- Front shell of a small robot's torso, with its screen and sensors.
- Datum: the seam with the back shell is x 0; x forward, z from the floor, in mm.
- Back shell: half width 59.8 at the shoulders, top z 372; screws at y ±35, z 357 and y ±8, z 243. Its screw wells reach x 10, and the lip inside its wall x 1.5.
- Split bearing collars, 33 across, in the seam: shoulders at z 337, neck at y 0.
- Display: frame 69 by 50, glass 63.4 by 45.9, cover 70 by 49 by 1, centred at z 303.5.
- Circuit board: front at x 34, screws at y ±24, z 270 and 337. Microphone: face x 36.2, z 335. Status lamp: z 355, under a disc of 11. Infrared sensor: lamp and receiver at y ±5, z 260, under an oval cover of 35 by 14. Badge: 19 across, z 238.
- Hips swing below z 271, back to front up to x 30, beside and under the lower screws.
- The neck's two lugs turn under its collar, 11.5 to 14.9 from its axis; they need a fixed stop at z 364.2 to 365.9, with one flank 4 left of the axis and the other on a line from the axis 45° left of forward. The head's harness loops under it.
- Gears inside are noisy. Glossy, handled. 3,000 a year.

Nearly everything here faces forward, so one straight pull can form it. I mould the shell in ABS, 2.2 mm thick, in a polished cavity.

At the screen it swells 45 mm forward from the seam, and a raised surround brings the screen's face to 50.5. The cover sits in a 1 mm recess there, and the glass stands in the opening behind it. Shallow recesses take lamp disc, oval cover and badge.

Half seats for the collars and arches for the hips open at the seam, so they need no slide. Short ribs lengthen the shoulders' seats. Where the lower edge would run out sharp behind the sides, it is cut back to a blunt land for lifting hands.

From a 1.6 mm pinhole a duct leads to 1.3 mm before the microphone. A 2 mm foam gasket, squeezed by a third, seals it against gear noise. A thin wall shades the infrared receiver from its lamp.

A finger under the neck's collar stops the lugs. Posts carry the board and the back's screws.

CAD program (FreeCAD, mm):

```python
"""Chest. Here x runs to the robot's left, y up from the floor and z forward from the seam."""

import math
import FreeCAD as App
import Part
from FreeCAD import Vector

NECK_Z = 372
SHOULDER_Z = 337
WALL, RIB, DRAFT, BOSS_DRAFT, PLAY = 2, 1.2, 1, 0.6, 0.15
SMALL_BOSS = dict(pilot=1.8, clear=2.4, post=4.5, well=4.7)  # for 2.2 thread-forming screws
LARGE_BOSS = dict(pilot=2.4, clear=3.2, post=6, well=6.2)  # for 2.9 thread-forming screws
SPIGOT = 1
COLLAR_D = 33
HUB_R = 11.5
HUB_STEP_Y = 54.8
TORSO_HALF, TORSO_WALL = 59.8, 2.2
TORSO_SEAM = [(48, 200, 38), (50, 266, 100), (TORSO_HALF, 312, 90), (TORSO_HALF, 367, 15), (22, NECK_Z, 40)]
CHEST_FLAT, CHEST_X, CHEST_LEAN = [(33, 282, 6), (33.5, 294, 20), (36, 314, 40), (36, 344, 6), (14, 346, 20)], 45, 3
HIP_ARCH_Z, HIP_ARCH_X = 272, 30
BIB = [(15, 223, 40), (39, 237, 26), (44, 257, 0), (70, 257, 0), (70, 390, 0)]
BIB_FLARE = (270, (36, 50), 2)  # height of its centre, inner and outer radius, rise
CHEST_LAND = 34.2
LAND_Z = (232, 244, 257.5)
NECK_HOLE = (25, 3)  # on the seam, not just behind it, so that the mould needs no slide
SCREEN_Z = 303.5
SCREEN_X = 50.5
SURROUND = (79, 58)
WINDOW = (70, 49)
OPENING = (64, 46.5)
WINDOW_T = 1
WINDOW_R = 2
PROXIMITY_Y = 5
NECKLINE, NECKLINE_X, NECKLINE_DEPTH = [(13, 342, 8), (29, 359, 14), (29, 375, 0)], 26, 0.7  # half the outline of its floor
NECKLINE_BLEND, NECKLINE_ENDS = 6, (367, 368.5, 369.5)  # the blend's width, and the heights of its last sections
DISC_Z, DISC_D, MIC_Z, OVAL_Z, OVAL, BADGE_Z, BADGE_D, SIDE_HOLE = 355, 11, 335, 260, (35, 14), 238, 19, (281, 4)
MIC_H = 2.2
MIC_HOLE = 1.6
MIC_DUCT = (2.4, 5.2)
MIC_GAP = 1.3
TORSO_SCREWS, TORSO_JOINT = [(-35, 357), (35, 357), (-8, 243), (8, 243)], 10
FRAME_TOP = 358
PROCESSOR_X, PROCESSOR_HOLES = 34, [(y, z) for y in (-24, 24) for z in (270, 337)]
NECK_D = 38
NECK_FINGER, NECK_FINGER_Z = (4, 24, 45), (364.2, 365.9)  # how far its flanks lie left of the axis, and the heading of its bevel; underside and top
NECK_HUB_GAP = 0.5

XY = App.Placement()
XZ = App.Placement(Vector(), App.Rotation(Vector(1, 0, 0), 90))  # its normal is -y
YZ = App.Placement(Vector(), App.Rotation(Vector(1, 1, 1), 120))  # its normal is +x


def tan(degrees):
    return math.tan(math.radians(degrees))


def rect(x0, x1, y0, y1, r=0):
    return [(x0, y0, r), (x1, y0, r), (x1, y1, r), (x0, y1, r)]


def centred(size, x=0, y=0, r=0):
    return rect(x - size[0] / 2, x + size[0] / 2, y - size[1] / 2, y + size[1] / 2, r)


def both_sides(half):
    return half + [(-x, y, r) for x, y, r in reversed(half)]


def corners(points, inset=0):
    """Start, apex, end and weight of the arc at each corner of an anticlockwise outline, moved inward by inset."""
    found = []
    for k, (x, y, r) in enumerate(points):
        here = Vector(x, y, 0)
        a = (here - Vector(*points[k - 1][:2])).normalize()
        b = (Vector(*points[(k + 1) % len(points)][:2]) - here).normalize()
        turn = math.atan2(a.cross(b).z, a.dot(b))
        apex = here + Vector(-a.y - b.y, a.x + b.x, 0) * (inset / (1 + a.dot(b)))
        reach = max(r - math.copysign(1, turn) * inset, 0.3) * abs(math.tan(turn / 2)) if r else 0
        found.append((apex - a * reach, apex, apex + b * reach, math.cos(turn / 2)))
    return found


def outline(points, z=0, inset=0):
    edges, arcs, up = [], corners(points, inset), Vector(0, 0, z)
    for (start, apex, end, weight), (onward, *_) in zip(arcs, arcs[1:] + arcs[:1]):
        if (end - start).Length > 1e-6:
            middle = ((start + end) * 0.5 + apex * weight) * (1 / (1 + weight))
            edges.append(Part.Arc(start + up, middle + up, end + up).toShape())
        if (onward - end).Length > 1e-6:
            edges.append(Part.makeLine(end + up, onward + up))
    return Part.Wire(edges)


def triangle(a, b, c):
    return Part.Wire([Part.makeLine(a, b), Part.makeLine(b, c), Part.makeLine(c, a)])


def prism(points, z0, z1, inset=0, on=XY):
    return Part.Face(outline(points, z0, inset)).extrude(Vector(0, 0, z1 - z0)).transformed(on.toMatrix())


def slab(points, z0, z1, edge=0, inset=0, draft=DRAFT):
    """An extrusion that narrows by its draft from z0 to z1, where its edge is rounded."""
    solid = Part.makeLoft([outline(points, z0, inset), outline(points, z1, inset + abs(z1 - z0) * tan(draft))], True, True)
    return solid.makeFillet(edge, [e for e in solid.Edges if abs(e.CenterOfMass.z - z1) < 1e-5]) if edge > 0 else solid


def bezier_face(ribs, weights):
    surface = Part.BezierSurface()
    surface.increase(len(ribs) - 1, len(ribs[0]) - 1)
    for i, (poles, row) in enumerate(zip(ribs, weights), 1):
        for j, (pole, weight) in enumerate(zip(poles, row), 1):
            surface.setPole(i, j, pole, weight)
    return surface.toShape()


def bezier_edge(poles, weights):
    curve = Part.BezierCurve()
    curve.setPoles(poles)
    for i, weight in enumerate(weights, 1):
        curve.setWeight(i, weight)
    return curve.toShape()


def dome(base, flat, z0, z1, full=0.8, inset=0, lean=0, about=0):
    """A conic loft that rises with draft from the outline base and runs out level into the outline flat. Its top may lean about a line y = about."""
    rings = corners(base, inset), corners(base, inset + (z1 - z0) * tan(1.5 * DRAFT)), corners(flat)

    def top(p):
        return Vector(p.x, p.y, z1 - inset + (p.y - about) * tan(lean))

    def rib(k, i):
        return [rings[0][k][i] + Vector(0, 0, z0), top(rings[1][k][i]), top(rings[2][k][i])]

    skin, low, high = [], [], []
    for k in range(len(base)):
        for ribs, weights in (([rib(k - 1, 2), rib(k, 0)], [1, 1]), ([rib(k, i) for i in range(3)], [1, rings[0][k][3], 1])):
            skin.append(bezier_face(ribs, [[w, w * full, w] for w in weights]))
            low.append(bezier_edge([r[0] for r in ribs], weights))
            high.append(bezier_edge([r[2] for r in ribs], weights))
    solid = Part.Solid(Part.Shell([*skin, Part.Face(Part.Wire(low)), Part.Face(Part.Wire(high))]))
    if not solid.isValid():
        solid.fix(1e-7, 1e-7, 1e-7)
    return solid


def rod(d, z0, z1, at=(0, 0), draft=0, on=XY):
    """A round of diameter d at z0 that widens by its draft toward z1."""
    foot, long = Vector(*at, z0), z1 - z0
    if draft:
        body = Part.makeCone(d / 2, d / 2 + long * tan(draft), long, foot)
    else:
        body = Part.makeCylinder(d / 2, long, foot)
    return body.transformed(on.toMatrix())


def posts(places, tip, root, within, boss=SMALL_BOSS, depth=None):
    """Posts for thread-forming screws: their bodies, and their pilot holes."""
    return ([rod(boss["post"], tip, root, at, BOSS_DRAFT).common(within) for at in places],
            [rod(boss["pilot"], tip - 1, tip + (depth or root - tip - WALL), at, -BOSS_DRAFT) for at in places])


SEAM = both_sides(TORSO_SEAM)


def chest_skin(inset=0):
    return dome(SEAM, both_sides(CHEST_FLAT), 0, CHEST_X, 1.2, inset, CHEST_LEAN, SCREEN_Z)


SKIN = chest_skin()
INNER_SKIN = chest_skin(1.4)  # within the wall: here end the posts and ribs


def neck_root():
    profile = [(0, NECK_Z - 5, 0), (NECK_D / 2 + 6, NECK_Z - 5, 0), (NECK_D / 2, NECK_Z - 0.1, 0), (0, NECK_Z + 0.6, 0)]
    body = Part.Face(outline(profile)).revolve(Vector(0, 0, 0), Vector(0, 1, 0), 360)
    return body.common(Part.makeBox(80, 80, 40, Vector(-40, NECK_Z - 40, 0)))


def chest_form(inset=0):
    """The chest with the raised surround of its screen."""
    return chest_skin(inset).fuse(slab(centred(SURROUND, 0, SCREEN_Z, 5), 36, SCREEN_X - 1.2 * inset, 1.8 - inset, inset - 1, 5))


def torso_notches():
    """What both shells lose at the seam: the hip arches, the three collar seats and a small hole in each flank and each side of the neck."""
    arch = [(190, -5, 0), (HIP_ARCH_Z + 0.2, -5, 0), (HIP_ARCH_Z - 1, HIP_ARCH_X, 12), (190, HIP_ARCH_X - 8, 0)]
    return [prism(arch, -70, 70, on=YZ), rod(COLLAR_D, -70, 70, (SHOULDER_Z, 0), on=YZ), rod(SIDE_HOLE[1], -70, 70, (SIDE_HOLE[0], 0), on=YZ),
            *(rod(d, -NECK_Z - 5, 8 - NECK_Z, (y, 0), on=XZ) for y, d in ((0, COLLAR_D), NECK_HOLE, (-NECK_HOLE[0], NECK_HOLE[1])))]


def bib_trim():
    return prism(rect(-69, 69, 190, 300), -3, 70).cut(slab(both_sides(BIB), -4, 71, inset=-0.6))


def bib_land(land):
    """The bib's outline crosses the curved wall at a flat angle; this cuts the edge back to a blunt land"""
    out, low, high = LAND_Z
    return prism([(out - 5, -5, 0), (high + (land + 5) * tan(3 * DRAFT), -5, 0), (high, land, 1), (low, land, 0), (out, land - 2, 0)], -70, 70, on=YZ)


def collar_ribs(within):
    """They lengthen the seats of the shoulders' collars"""
    near = HUB_STEP_Y + 0.9
    return [slab(rect(*sorted((way * near, way * 70)), z - 0.9, z + 0.9), 36, 0.2, draft=BOSS_DRAFT).common(within) for way in (1, -1)
            for z in (SHOULDER_Z - 9, SHOULDER_Z + 9)]


def neck_finger():
    """It reaches back under the collar, above the head's harness, and lies between the two lugs of the neck"""
    near, far, bevel = NECK_FINGER
    plate = slab(rect(near, far, *NECK_FINGER_Z, 0.3), 0, CHEST_X, draft=-BOSS_DRAFT)
    plate = plate.common(prism([(0, 0, 0), (60, 60 * tan(90 - bevel), 0), (0, 60, 0)], -NECK_Z, -FRAME_TOP, on=XZ))
    return plate.cut(rod(2 * (HUB_R + NECK_HUB_GAP), -NECK_Z, -FRAME_TOP, on=XZ)).common(INNER_SKIN)


def on_chest(y, z):
    """The point of the chest's skin there, and its normal."""
    inside = SKIN.common(Part.makeLine(Vector(y, z, -1), Vector(y, z, 60)))
    point = max((v.Point for v in inside.Vertexes), key=lambda p: p.z)
    face = min(SKIN.Faces, key=lambda f: f.distToShape(Part.Vertex(point))[0])
    normal = face.normalAt(*face.Surface.parameter(point))
    return point, normal * (math.copysign(1, normal.z) / normal.Length)


def bib_flare():
    """Along its lower edge the bib turns outward in a low blend."""
    z, radii, high = BIB_FLARE
    sections = []
    for angle in map(math.radians, range(-72, 73, 12)):
        (root, rise), (rim, out) = (on_chest(r * math.sin(angle), z - r * math.cos(angle)) for r in radii)
        sections.append(triangle(root - rise * 0.3, rim + out * high, rim - out))
    return Part.makeLoft(sections, True, False, False, 8)


def neckline():
    """The shallow scoop under the neck, and the blend by which it runs out into the chest."""
    floor, edge, sections = both_sides(NECKLINE), [], []
    arcs = corners(floor, 1)
    for start, apex, end, weight in (arcs[k] for k in (-2, -1, 0, 1)):
        edge += [*((last + start) * 0.5 for last in edge[-1:]), start, ((start + end) * 0.5 + apex * weight) * (1 / (1 + weight)), end]
    left, right = ([Vector(p.x, z, 0) for z in NECKLINE_ENDS] for p in (edge[0], edge[-1]))
    rim = [on_chest(p.x, p.y) for p in left[::-1] + edge + right]
    for (before, _), (here, rise), (after, _) in zip(rim[:1] + rim, rim, rim[1:] + rim[-1:]):
        outward = (after - before).cross(rise).normalize()
        sections.append(triangle(here - rise * (NECKLINE_DEPTH + 0.25), here + outward * NECKLINE_BLEND + rise * 0.1, here + rise * 2))
    scoop = prism(floor, 0, 60).fuse(Part.makeLoft(sections, True, False, False, 8))
    return scoop.cut(prism(SEAM, -1, NECKLINE_X, -10)).cut(chest_skin(NECKLINE_DEPTH))


def microphone_duct():
    """It leads from the pinhole to the gasket on the capsule, and shuts out the noise of the gears: its body, and its bore"""
    tip, (bore, outside), at = PROCESSOR_X + MIC_H + MIC_GAP, MIC_DUCT, (0, MIC_Z)
    return (rod(outside, tip, SCREEN_X, at, BOSS_DRAFT).common(INNER_SKIN),
            rod(bore, tip, CHEST_X - 1, at, -BOSS_DRAFT).fuse(rod(MIC_HOLE, tip, SCREEN_X, at)))


def inlay_seat(z):
    """The floor of a shallow recess, square to the chest at that height."""
    point, normal = on_chest(0, z)
    return App.Placement(point - normal * 1.05, App.Rotation(Vector(0, 0, 1), normal))


def inlay_recess(z, wide, high, start=0):
    """The seam of its wall lies at the angle start."""
    seat = inlay_seat(z) * App.Placement(Vector(), App.Rotation(Vector(0, 0, 1), start))
    if wide == high:
        rim = Part.Circle(Vector(0, 0, 0), Vector(0, 0, 1), wide / 2 + 0.3)
    else:
        rim = Part.Ellipse(Vector(0, 0, 0), wide / 2 + PLAY, high / 2 + 0.3)
    return Part.Face(Part.Wire([rim.toShape()])).transformed(seat.toMatrix()).extrude(Vector(0, 0, 8))


shell_posts, shell_pilots = posts(TORSO_SCREWS, TORSO_JOINT - SPIGOT, SCREEN_X, INNER_SKIN, LARGE_BOSS, 26)
board_posts, board_pilots = posts(PROCESSOR_HOLES, PROCESSOR_X, SCREEN_X, INNER_SKIN, depth=6)
recesses = [inlay_recess(DISC_Z, DISC_D, DISC_D, 90), inlay_recess(OVAL_Z, *OVAL), inlay_recess(BADGE_Z, BADGE_D, BADGE_D),
            prism(centred(WINDOW, 0, SCREEN_Z, WINDOW_R), SCREEN_X - WINDOW_T, 60, -PLAY)]
openings = [prism(centred(OPENING, 0, SCREEN_Z, 1), 40, 60), rod(5, 30, 60, (0, DISC_Z)), *(rod(5, 30, 60, (y, OVAL_Z)) for y in (-PROXIMITY_Y, PROXIMITY_Y))]
duct, duct_bore = microphone_duct()

chest = chest_form().cut(neckline())
pad = inlay_recess(DISC_Z, DISC_D - 0.6, DISC_D - 0.6).translated(Vector(0, 0, -8))
chest = chest.fuse([neck_root(), bib_flare(), pad])  # and a flat pad for the disc
chest = chest.cut([*recesses, chest_form(TORSO_WALL)])
chest = chest.fuse(collar_ribs(INNER_SKIN))
chest = chest.fuse(slab(centred((RIB + 0.2, 9), 0, OVAL_Z), CHEST_X, PROCESSOR_X + 0.4).common(chest_skin(1.6)))  # shades the infrared receiver from its lamp
chest = chest.cut(prism(SEAM, -1, 1.7, 1.05))  # rebate for the back's lip
chest = chest.cut([*torso_notches(), bib_trim(), bib_land(CHEST_LAND), *openings])
chest = chest.fuse([*shell_posts, *board_posts, duct, neck_finger()])
chest = chest.cut([*shell_pilots, *board_pilots, duct_bore])

result = chest.removeSplitter()
Part.show(result)
```
